Three of these make the commutator of a small motor: 6,000,000 a year. Each passes current from a sprung contact to the rotor's coils, 0.52 A at worst, and must survive 130 million turns of greased rubbing.

They lie round a plastic barrel, 3.4 across. Let z = 0 be where the connection to the coils leaves the barrel, with the barrel running down to −3.9. A plastic ring, 3.72 bore and 5.3 outside, is pressed over all three from z = 0 to −1, and a cup of the same bore from −3.4 to −3.9. Both should grip by 0.08 on the diameter. The ring's bore has a 0.2 chamfer at z = 0, which leaves room for a bend. The contacts are 1.6 wide and run between them.

At z = 0 the barrel's flange has a recess 1.05 wide and 0.2 deep per segment. Just below z = 0 lies a varistor ring, 5.5 bore and 8.5 outside, to be soldered on. Two 0.125 wires are soldered there too, beyond it.

Copper carries the current and solders well, but it wears. The strip therefore comes inlaid with silver-copper, 0.04 mm deep, along the track only.

At 0.2 mm thick, the three segments make a 3.8 mm track, which gives ring and cup their 0.08 grip. Beside its tab, each segment is 3.7 mm long: 0.8 mm under the ring, 2.4 of open track and 0.5 under the cup. Slits of 0.3 mm separate neighbours.

The tab is formed from the same strip, so there is no joint between track and coil. It is 1 mm wide, fits the recess with 0.05 to spare, and reaches radius 5. The varistor ends at 4.25, which leaves 0.75 mm for the wires. The bend has an inner radius of 0.2 mm, equal to the thickness, so that it doesn't crack.

Each piece is blanked, curved and trimmed in the press.

The part in CadQuery (millimetres):

```python
"""Commutator segment. A third of the track with its tab along +x; the tab's lower face is at z = 0."""

import math

import cadquery as cq

POLES = 3
BARREL_D, SEGMENT_T, SEGMENT_SLIT = 3.4, 0.2, 0.3
TRACK_D, TRACK_L = BARREL_D + 2 * SEGMENT_T, 2.4
TAB_W, TAB_REACH, TAB_BEND_R = 1, 5, 0.2
TAB_ANGLE = 180 / POLES  # from the middle of the tab to the middle of the slit on either side
RING_H = 1
CUP_H = 0.5
BARREL_L = RING_H + TRACK_L + CUP_H


def segment_section(foot=-BARREL_L, reach=TAB_REACH):
    """Section through a segment's track and tab."""
    inner, outer = BARREL_D / 2, TRACK_D / 2
    return (
        cq.Workplane("XZ")
        .moveTo(inner, foot)
        .lineTo(outer, foot)
        .lineTo(outer, -TAB_BEND_R)
        .tangentArcPoint((outer + TAB_BEND_R, 0), relative=False)
        .lineTo(reach, 0)
        .lineTo(reach, SEGMENT_T)
        .lineTo(inner + TAB_BEND_R + SEGMENT_T, SEGMENT_T)
        .tangentArcPoint((inner, -TAB_BEND_R), relative=False)
        .close()
    )


section = segment_section()

# The track's share of the circle, between the middles of two slits less half a slit each
angle = math.radians(TAB_ANGLE)
apex = SEGMENT_SLIT / 2 / math.sin(angle)
side = 2 * TRACK_D
dx, dy = side * math.cos(angle), side * math.sin(angle)
track = (
    cq.Workplane("XY", origin=(0, 0, -BARREL_L))
    .polyline([(apex, 0), (apex + dx, -dy), (apex + dx, dy)])
    .close()
    .extrude(BARREL_L - TAB_BEND_R)
)
tab = cq.Workplane("XY", origin=(0, 0, -TAB_BEND_R)).box(
    2 * TAB_REACH, TAB_W, TAB_BEND_R + SEGMENT_T, centered=(False, True, False)
)

# Half a turn puts the revolved faces' seam opposite the tab
segment = (
    section.revolve(360, (0, 0, 0), (0, 1, 0))
    .rotate((0, 0, 0), (0, 0, 1), 180)
    .intersect(track.union(tab))
)

result = segment
```
